Fingers must be kept out of the pump's belt drive. Design the guard above the engine bed; 300 a year.

Datum: the crankshaft's axis, 155 above the bed. Give x forward from it, and y to the right of the machine's centreline.

- Engine pulley: 86 diameter, y 102 to 168. Pump pulley: 92 diameter, at x -131 and 46 below the axis.
- Engine side: a round boss, 70 in diameter, reaches y 98 about the shaft; bolt heads nearby reach y 87. Both stand on a flat face, 150 in diameter, at y 82.
- Outer side: the pump's bracket is a plate with its inner face at y 176. It closes that side except for a 50 hole at the shaft's end and its lower front corner, which is open from x 30 forward and 48 high.
- The engine and pump each shift 8 either way in x to tension belts.
- A tensioner arm swings up to 40 above the bed, from x -140 to -50, crossing y 97. Its bolt head reaches y 92 on the engine side.
- M6 threads in the bed: (x -167, y 70) and (x 80, y 145).

The engine is already in place when the guard goes on. Expect heat, dust and vibration.

The bracket is one wall already, so the hood needs only four: a face on the engine side, a top, a front and a rear. They fold from one blank of 2 mm S235, laser-cut and powder coated. The three folded walls stop 2 mm short of the bracket.

The bracket is not yet a whole wall. Fingers pass through its 50 mm hole, and through its lower front corner, where 33 mm by 48 mm stands open inside the front wall. Before the hood is made, the bracket's plate must run down to 2 mm above the bed at that corner, and the hole needs a cap that reaches no more than 6 mm into it.

Because the engine is there first, the face has an open slot, 90 mm wide, and drops over the shaft. It leaves 10 mm each side of the boss, more than the 8 mm of belt adjustment. Inside, the pulleys have 15 mm at the rear and 19 mm at the front, so they stay clear at both ends of their slots.

The face lies 2 mm thick at y 96 to 98, between the bolt heads and the pulley. An arch 45 mm high lets the tensioner arm through.

Alone, the arch and the slot would let fingers through too: they are 45 mm high and 90 mm wide, and the pump pulley turns about 40 mm behind the arch. So a second plate, of the same 2 mm steel and finish, closes the engine side at y 88 to 90, from x -146 to 110 and up to 215 mm above the bed. It clears the engine's bolt heads by 1 mm and the tensioner's by 2 mm. Its hole for the boss is 90 mm wide and 74 mm high, which leaves 2 mm at both ends of the engine's adjustment; the engine's flat face, 6 mm away, keeps fingers from the rest of the hole. The plate's ends are folded 15 mm toward the engine to stiffen it. Its two feet need two more M6 threads in the bed, at (x -120, y 78) and (x 95, y 78), which are asked of the bed's designer. It is a piece of its own, because it goes on before the engine pulley, and the hood only after the belts. It leaves gaps of 8 mm at most on that side; the widest is at its rear end, beside the hood's foot.

The hood's own two feet, one folded from the face and one from the front wall, take the M6 screws in 7 mm holes, as the plate's do.

The model, in FreeCAD, builds both pieces: the hood is its result, and the second plate is screen. It still lacks the cap and the change to the bracket's corner:

```python
"""Belt hood. Stands on the engine bed over both upper pulleys, with the pump bracket at its open side; it lies in XY as seen from the right, with y up. The crankshaft's axis is at x -670, y 628; z runs to the right, from 96 right of the machine's centreline."""

import math

import FreeCAD as App
import Part
from FreeCAD import Vector

CLEAR = {6: 6.6, 8: 9, 10: 11, 12: 13.5, 16: 17.5}
BEND_R = {2: 2, 2.5: 3, 3: 4, 5: 6, 6: 8, 8: 10}  # inside radius by sheet thickness
BOX_H = 60
RAIL_Z = 437
RAIL_TOP = RAIL_Z + BOX_H / 2
BED_T = 6
BED_TOP = RAIL_TOP + BED_T
CRANK_X = -670
CRANK_H = 155
CRANK_Z = BED_TOP + CRANK_H
BRACKET_Y = -176
COVER_T = 2
HOOD_Y, HOOD_REAR, HOOD_FRONT, HOOD_TOP, HOOD_BOLTS = -96, -860, -610, 692, ((-837, -70), (-590, -145))


def plate(plane, t, corners, holes=()):
    """Flat metal on a plane. Corners are (x, y) or (x, y, radius); holes are (x, y, diameter)."""
    points = [Vector(corner[0], corner[1], 0) for corner in corners]
    sheet = Part.Face(Part.makePolygon(points + points[:1])).extrude(Vector(0, 0, t))
    for x, y, radius in (corner for corner in corners if len(corner) == 3):
        edges = [e for e in sheet.Edges if all(math.hypot(v.X - x, v.Y - y) < 1e-4 for v in e.Vertexes)]
        sheet = sheet.makeFillet(radius, edges)
    for x, y, d in holes:
        sheet = sheet.cut(Part.makeCylinder(d / 2, t + 2, Vector(x, y, -1)))
    return sheet.transformed(plane.toMatrix())


def symmetric(*half):
    """An outline from its half on the +x side."""
    return [*half, *((-x, *rest) for x, *rest in reversed(half))]


def tab(width, length, radius=4):
    return symmetric((width / 2, 0), (width / 2, length, radius))


def fold(plane, at, heading, width, angle, t):
    """A bend at an edge of the sheet on a plane; a positive angle folds toward the plane's z. Gives the bend and the flange's plane, with y leading away from the bend."""
    radius = BEND_R[t]
    edge = plane * App.Placement(Vector(at[0], at[1], 0), App.Rotation(Vector(0, 0, 1), heading - 90))
    centre = radius + t if angle > 0 else -radius
    section = Part.Face(Part.makePolygon([
        Vector(-width / 2, 0, 0), Vector(width / 2, 0, 0), Vector(width / 2, 0, t), Vector(-width / 2, 0, t), Vector(-width / 2, 0, 0)]))
    curve = section.revolve(Vector(0, 0, centre), Vector(1 if angle > 0 else -1, 0, 0), abs(angle))
    hinge = edge * App.Placement(Vector(0, 0, centre), App.Rotation(Vector(1, 0, 0), angle))
    return curve.transformed(edge.toMatrix()), hinge * App.Placement(Vector(0, 0, -centre), App.Rotation())


bend = COVER_T + BEND_R[COVER_T]
low, high, rear, front, depth = BED_TOP + bend, HOOD_TOP - bend, HOOD_REAR + bend, HOOD_FRONT - bend, HOOD_Y - BRACKET_Y - bend - 2
(leg_x, leg_y), (toe_x, toe_y) = HOOD_BOLTS
leg, arch, slot = 2 * leg_x - rear, BED_TOP + 45, 45
base = App.Placement()

hood = plate(base, COVER_T,
             [(HOOD_REAR, low + bend), (rear, low + bend), (rear, low), (leg, low), (leg, arch, 8), (CRANK_X - slot, arch, 8),  # room for the tensioner arm
              (CRANK_X - slot, CRANK_Z + 40, 36), (CRANK_X + slot, CRANK_Z + 40, 36), (CRANK_X + slot, low),  # it drops over the crankshaft
              (HOOD_FRONT, low), (HOOD_FRONT, high), (front, high), (front, HOOD_TOP), (rear, HOOD_TOP), (rear, high), (HOOD_REAR, high)])
flanges = []
for edge, heading, width in (((HOOD_REAR, (low + bend + high) / 2), 180, high - low - bend), (((rear + front) / 2, HOOD_TOP), 90, front - rear), ((HOOD_FRONT, (low + high) / 2), 0, high - low)):
    curve, wall = fold(base, edge, heading, width, 90, COVER_T)
    flanges += [curve, plate(wall, COVER_T, tab(width, depth))]
curve, foot = fold(wall, (width / 2, HOOD_Y - bend - toe_y), 0, 36, -90, COVER_T)
flanges += [curve, plate(foot, COVER_T, tab(36, 28), [(0, toe_x - HOOD_FRONT - bend - BEND_R[COVER_T], CLEAR[6] + 0.4)])]
curve, foot = fold(base, (leg_x, low), -90, leg - rear, -90, COVER_T)
flanges += [curve, plate(foot, COVER_T, tab(leg - rear, 38), [(0, leg_y - HOOD_Y - BEND_R[COVER_T], CLEAR[6] + 0.4)])]

result = hood.multiFuse(flanges).removeSplitter()
Part.show(result)
```
